Where the handle tube of a garden shear begins, its sawn end must be covered and the step down to the bumper in front made smooth.

Measure from the bumper's rear face, which is 22.5 mm wide and 14 mm high. A steel shank, 18 × 4 mm, comes out of it on the handle's axis. The rim of a plastic insert, a 27 × 19 mm oval, lies from 2.5 to 4 mm back. The tube, a 28 × 20 mm oval, starts at 4 mm. An M4 screw enters from below at 11.5 mm; its round head, 7.6 mm across and 2.2 mm high, seats on the tube and must not catch a glove.

The part carries no working load but must not slide or rattle. It lives outdoors and gets knocked on the ground. We build 100,000 handles a year.

This is a cover, so I choose PP, which is tough and easily moulded. Plain PP turns brittle in sunlight and in frost, so it must be an impact-modified grade with UV stabiliser. It is an oval cap 18.5 mm long, 31.5 mm wide and 24 mm high.

The height comes from the screw. Its head rises 2.2 mm above the tube, and 2 mm of collar brings the surface almost level with it. The head sits in an 8.4 mm hole in the underside, which also locks the collar in place.

The bore is 0.1 mm smaller than the tube at its inner end and opens slightly toward the back, so it leaves the mould. A plain bore would not surely stay tight: where the tube starts, it has only 0.07 mm of squeeze. That is less than the usual scatter of a moulded bore, and PP outgrows the aluminium tube by as much when it is 25 °C warmer. So the bore has six lengthwise crush ribs, 0.25 mm high and clear of the screw's hole. Across two opposite ribs the squeeze is 0.57 mm where the tube starts and 0.34 mm near the mouth, where the ribs taper off to lead the tube in. When it is 25 °C warmer, that still leaves about 0.34 − 0.07 = 0.27 mm for the scatter. A 2.5 mm front wall fills the space ahead of the insert's rim, with an 18.5 × 4.5 mm slot for the shank. The top and bottom of the nose slope down to 17 mm high, near the bumper's 14 mm. The sides slope alike, to 24.5 mm wide at the front; straight sides would each end in a ledge that stands 4.5 mm out from the bumper, and the slope leaves 1 mm. The nose's corners are rounded, but still cover the bumper's. Where the slopes meet the outside, the edge is rounded by 1 mm.

CAD program (FreeCAD, mm):

```python
"""Collar."""

from math import radians, tan

import FreeCAD as App
import Part
from FreeCAD import Vector

BORE_DRAFT = 0.55
INSIDE_R = 0.5
TIGHT = 0.1
TANG_T = 4
SHANK_W = 18
COLLAR_W, COLLAR_H, COLLAR_L, COLLAR_NOSE, COLLAR_SLOPE, COLLAR_EDGE = 31.5, 24, 18.5, 17, 30, 1
COLLAR_WALL, COLLAR_PLAY = 2.5, 0.5
NOSE_W, NOSE_CORNER = 24.5, 9
TUBE_W = 28
TUBE_H = 20
SCREW_X = -11.5
HEAD_HOLE = 8.4
RIB_H, RIB_R, RIB_TIP_R, RIB_LEAD = 0.25, 1.5, 1, 2.5  # crush ribs in the bore
RIBS = [(1, 0), (0.6, 0.8), (-0.6, 0.8), (-1, 0), (-0.6, -0.8), (0.6, -0.8)]  # round the oval, clear of the screw


def oval(wide, high, x):
    """An oval wire across the X axis."""
    ellipse = Part.Ellipse(Vector(x, wide / 2, 0), Vector(x, 0, high / 2), Vector(x, 0, 0))
    return Part.Wire(ellipse.toShape())


def oval_taper(wide, high, x0, x1, angle=BORE_DRAFT):
    """An oval of that size at x0, which opens toward x1."""
    grow = abs(x1 - x0) * tan(radians(angle))
    return Part.makeLoft([oval(wide, high, x0), oval(wide + 2 * grow, high + 2 * grow, x1)], True)


def rectangle(wide, high, x):
    """A centred rectangular wire across the X axis."""
    y, z = wide / 2, high / 2
    return Part.makePolygon([Vector(x, -y, -z), Vector(x, y, -z), Vector(x, y, z), Vector(x, -y, z), Vector(x, -y, -z)])


def crush_rib():
    """A round rib with the bore's draft; its end tapers further, to lead the tube in."""
    lead = COLLAR_L - RIB_LEAD
    lead_r = RIB_R - (lead - COLLAR_WALL) * tan(radians(BORE_DRAFT))
    back = Vector(-1, 0, 0)
    rib = Part.makeCone(RIB_R, lead_r, lead - COLLAR_WALL, Vector(-COLLAR_WALL, 0, 0), back)
    return rib.fuse(Part.makeCone(lead_r, RIB_TIP_R, RIB_LEAD, Vector(-lead, 0, 0), back))


def collar_bore():
    """The ribs are cut from the bore, so they stand in the collar."""
    wide, high = TUBE_W - TIGHT, TUBE_H - TIGHT
    bore = oval_taper(wide, high, -COLLAR_WALL, -COLLAR_L)
    bore = bore.makeFillet(INSIDE_R, [edge for edge in bore.Edges if edge.CenterOfMass.x > -COLLAR_WALL - 0.01])
    rib, sunk = crush_rib(), RIB_R - RIB_H
    for across, up in RIBS:
        # the upper ribs are turned over, to keep their seams out of the bore
        turned = rib.rotated(Vector(0, 0, 0), Vector(1, 0, 0), 180 if up > 0 else 0)
        bore = bore.cut(turned.translated(Vector(0, across * (wide / 2 + sunk), up * (high / 2 + sunk))))
    return bore


body, bore = oval_taper(COLLAR_W, COLLAR_H, 0, -COLLAR_L), collar_bore()

# the nose slopes down to the bumper on all four sides
spread = 2 * COLLAR_L / tan(radians(COLLAR_SLOPE))
nose = Part.makeLoft(
    [rectangle(NOSE_W, COLLAR_NOSE, 0), rectangle(NOSE_W + spread, COLLAR_NOSE + spread, -COLLAR_L)], True
)
nose = nose.makeFillet(NOSE_CORNER, [edge for edge in nose.Edges if edge.BoundBox.XLength > 1])
body = body.common(nose).Solids[0]

side = max(body.Faces, key=lambda face: face.Area)
body = body.makeFillet(COLLAR_EDGE, [edge for edge in side.Edges if edge.CenterOfMass.x > -COLLAR_L / 2.5])

# the screw's head lies flush in the underside
head_hole = Part.makeCylinder(HEAD_HOLE / 2, COLLAR_H, Vector(SCREW_X, 0, 0), Vector(0, 0, -1))

slot_w, slot_h = SHANK_W + COLLAR_PLAY, TANG_T + COLLAR_PLAY
slot = Part.makeBox(COLLAR_L, slot_w, slot_h, Vector(-COLLAR_L / 2, -slot_w / 2, -slot_h / 2))

result = body.cut(bore).cut(slot).cut(head_hole)
Part.show(result)
```
